- Inner wall of a half turn in a recirculating ball guide: it keeps 3 mm balls on their track between the loaded row and the return hole.
- Datum: the turn's centre, on the flat steel end face of the guide block.
- Ball centres run on a 2.5 mm radius through 180°, in a plane square to that face.
- An end cover forms the outer wall. Its pocket for this part is half round, 1.7 mm in radius, from 2.0 above the balls' plane to 3.6 below.
- The cover is screwed against the block, so both hold the part.
- Light sliding and rolling contact, greased.
- 8,000 a year, laid in by hand with the balls.

The balls need a smooth inside wall, but moulded in one with the cover it would shut in the core that forms the track. So this is a separate half spool, trapped between the cover's pocket and the block.

Its radius is 1.6 mm and its length 5.4 mm, 0.1 mm clear of the pocket all round. A groove of 1.65 mm radius runs round it at ball height and leaves a waist of 0.85 mm radius. The inside of the ball's path is at 1.0 mm, so a ball has 0.15 mm of play.

The spool reaches 3.5 mm below the balls and only 1.9 mm above, as the pocket does, so it goes in only one way up.

Acetal runs well on steel. The mould parts at the flat face, so the round side lifts straight out, groove and all, and the gate sits at the long foot, away from the track.

CAD program (CadQuery, mm):

```python
"""Return guide. Half a spool: the inner wall of a turn. Origin: the turn's centre, on the block's end face; z points away from the block and y up."""

import math

import cadquery as cq

TURN_R, RETURN_D = 2.5, 3.3
GUIDE_R, GUIDE_UP, GUIDE_DOWN = 1.6, 1.9, 3.5
NEAR = (0, -1, 0)

# Half the height of the groove at the guide's rim
groove_y = math.sqrt((RETURN_D / 2) ** 2 - (TURN_R - GUIDE_R) ** 2)

result = (
    cq.Workplane("XY")
    .moveTo(0, -GUIDE_DOWN)
    .lineTo(GUIDE_R, -GUIDE_DOWN)
    .lineTo(GUIDE_R, -groove_y)
    .threePointArc((TURN_R - RETURN_D / 2, 0), (GUIDE_R, groove_y))
    .lineTo(GUIDE_R, GUIDE_UP)
    .lineTo(0, GUIDE_UP)
    .close()
    .revolve(180, (0, 0, 0), NEAR)
)
```
